Technicians grip this handle to unlatch and withdraw a transceiver from a crowded switch. Datum, mm: nose face x=0, port axis z=0, y across.
- It is fixed for good to two steel tangs, 0.4 thick, centred on |y|=8.53. They run to x=9.5, from z=-2.4 to 3.5, with the lower edge rising to z=1.7 at the end. Each has five 1.4 holes: x=2.9 and 5.4 at z=-0.3; x=2.9, 5.4 and 7.9 at z=2.2.
- A cable plug up to 13 wide passes along the axis; its boot follows and may touch the handle, which must give way.
- Room: 21 wide, z=-6 to 7, reach up to 67.
- Load: 90 N straight pull. Stroke 2.
- Colour beige. Indoor use, 0 to 70 °C.
- Quantity: 200,000 a year.

The handle must pull hard yet yield sideways, so I use TPU of 64 Shore D, injection-moulded over the tangs. The plastic runs through the ten holes: 90 N on their 31 mm² of shear faces is 2.9 MPa, so no glue or rivet is needed. Cheeks cover the tangs with about 0.6 mm on each face.

Two rails, 1.7 x 2.3 mm, stand 15.4 apart and leave 1.2 a side for the plug. Each carries 45 N on 3.7 mm², or 12 MPa. They sit high, from z = 2.1 to 4.4, and join in a thumb pad that ends 55 mm past the nose, where fingers can reach beyond the plug. The pad hangs over the boot and bends away from it.

The pad is waisted, with a 0.4 mm dish and a raised ring inside for grip. Edges are rounded by 0.5.

CAD program (CadQuery, mm):

```python
"""Pull tab. Origin: between the roots of the rails, on the parting, at x=1.3, z=3.25 from the brief's datum.

The constants count x from 72.5 behind the nose face, and heights from 4.5 below the port axis.
"""

from math import radians, tan
import cadquery as cq

HALF = 18.35 / 2
NOSE_X = 72.5
DRAFT = 0.5
SHEET = 0.4
BEND_R = 0.5
TANG_X, TANG_LOW, TANG_HIGH, JOG, JOG_ANGLE = 72.9, 2.1, 8.0, 0.45, 30
TANG_KNEE, TANG_END, TANG_TOE = 78, 82, 6.2  # the tang follows the cheek up to the rail
TANG_HOLE, TANG_HOLES = 1.4, [(75.4, 4.2), (77.9, 4.2), (75.4, 6.7), (77.9, 6.7), (80.4, 6.7)]  # key the tab
TAB_X, TAB_END, TAB_Y, TAB_TOP, TAB_T, TAB_EDGE = 73.8, 127.4, 9.4, 8.9, 2.3, 0.5
RAIL_IN, LOOP_END, LOOP_R = 7.7, 104.8, 5.5
CHEEK_Z, CHEEK_KNEE, CHEEK_END = 0.9, 78.4, 83.8
PAD_OUTLINE = [(106, TAB_Y, 5), (115, 5.2, 15), (123.8, 9.4, 3), (TAB_END, 6.6, 4)]
DISH_OUTLINE = [(106.8, 6.6, 0.3), (115, 4.1, 17), (123.4, 7.8, 2), (126, 5.6, 3.5)]
RING_OUTLINE = [(109.4, 3.9, 2), (115.3, 2.8, 14), (122, 4.8, 2), (123.8, 1.6, 4)]
DISH_DEPTH, RING_W = 0.4, 1.1


def outline(corners):
    """A sketch through corners (u, v), rounded where a corner has a radius as its third number."""
    points = [c[:2] for c in corners]
    sketch = cq.Sketch().polygon([*points, points[0]])
    for u, v, radius in (c for c in corners if len(c) == 3):
        sketch = sketch.reset().vertices(cq.selectors.NearestToPointSelector((u, v, 0))).fillet(radius)
    return sketch.reset()


def both_sides(corners):
    """The corners of one side, and their mirror image about the u axis."""
    return [(u, -v, *r) for u, v, *r in corners] + corners[::-1]


def make_tangs():
    """The ends of the slider's arms, which jog inward into the cheeks."""
    inner = HALF - SHEET
    jog_end = TANG_X + JOG / tan(radians(JOG_ANGLE))
    miter = SHEET / 2 * tan(radians(JOG_ANGLE / 2))
    plan = [
        (NOSE_X, inner),
        (TANG_X - miter, inner, BEND_R),
        (jog_end - miter, inner - JOG, BEND_R + SHEET),
        (TANG_END + 1, inner - JOG),
        (TANG_END + 1, HALF - JOG),
        (jog_end + miter, HALF - JOG, BEND_R),
        (TANG_X + miter, HALF, BEND_R + SHEET),
        (NOSE_X, HALF),
    ]
    side = [
        (NOSE_X, TANG_LOW),
        (TANG_KNEE, TANG_LOW, 1),
        (TANG_END, TANG_TOE, 0.5),
        (TANG_END, TANG_HIGH, 0.5),
        (NOSE_X, TANG_HIGH),
    ]
    holes = cq.Workplane("XZ").pushPoints(TANG_HOLES).circle(TANG_HOLE / 2).extrude(-10)
    tang = (
        cq.Workplane("XY")
        .placeSketch(outline(plan))
        .extrude(TAB_TOP)
        .intersect(cq.Workplane("XZ").placeSketch(outline(side)).extrude(-10))
        .cut(holes)
    )
    return tang.mirror("XZ", union=True)


under, middle = TAB_TOP - TAB_T, TAB_TOP - TAB_T / 2
loop = [(LOOP_END, RAIL_IN, LOOP_R), (TAB_X, RAIL_IN), (TAB_X, TAB_Y)]
plan = loop + PAD_OUTLINE
tab = (
    cq.Workplane("XY", origin=(0, 0, under))
    .placeSketch(outline(both_sides(plan)))
    .extrude(TAB_T)
    .edges()
    .filter(lambda e: e.Center().x > TAB_X + 1 and abs(e.Center().z - middle) > 1)
    .fillet(TAB_EDGE)
)

# Cheeks round the slider's tangs
side = [
    (TAB_X, middle),
    (TAB_X, CHEEK_Z),
    (CHEEK_KNEE, CHEEK_Z, 2.5),
    (CHEEK_END, under, 5),
    (CHEEK_END + 3, under),
    (CHEEK_END + 3.5, middle),
]
cheek = (
    cq.Workplane("XY", origin=((TAB_X + CHEEK_END + 4) / 2, (RAIL_IN + TAB_Y) / 2, middle))
    .rect(CHEEK_END + 4 - TAB_X, TAB_Y - RAIL_IN)
    .extrude(CHEEK_Z - middle, taper=DRAFT)
    .intersect(cq.Workplane("XZ").placeSketch(outline(side)).extrude(-10))
)
tab = tab.union(cheek).union(cheek.mirror("XZ"))

# Dished thumb pad with a raised ring
floor = cq.Workplane("XY", origin=(0, 0, TAB_TOP - DISH_DEPTH))
dish = floor.placeSketch(outline(both_sides(DISH_OUTLINE))).extrude(DISH_DEPTH)
ring = (
    floor.placeSketch(outline(both_sides(RING_OUTLINE)).wires().offset(-RING_W, mode="s").reset())
    .extrude(DISH_DEPTH)
    .faces(">Z")
    .edges()
    .fillet(0.3)
)
tab = tab.cut(dish).union(ring).cut(make_tangs())

result = tab.translate((-TAB_X, 0, -middle))
```
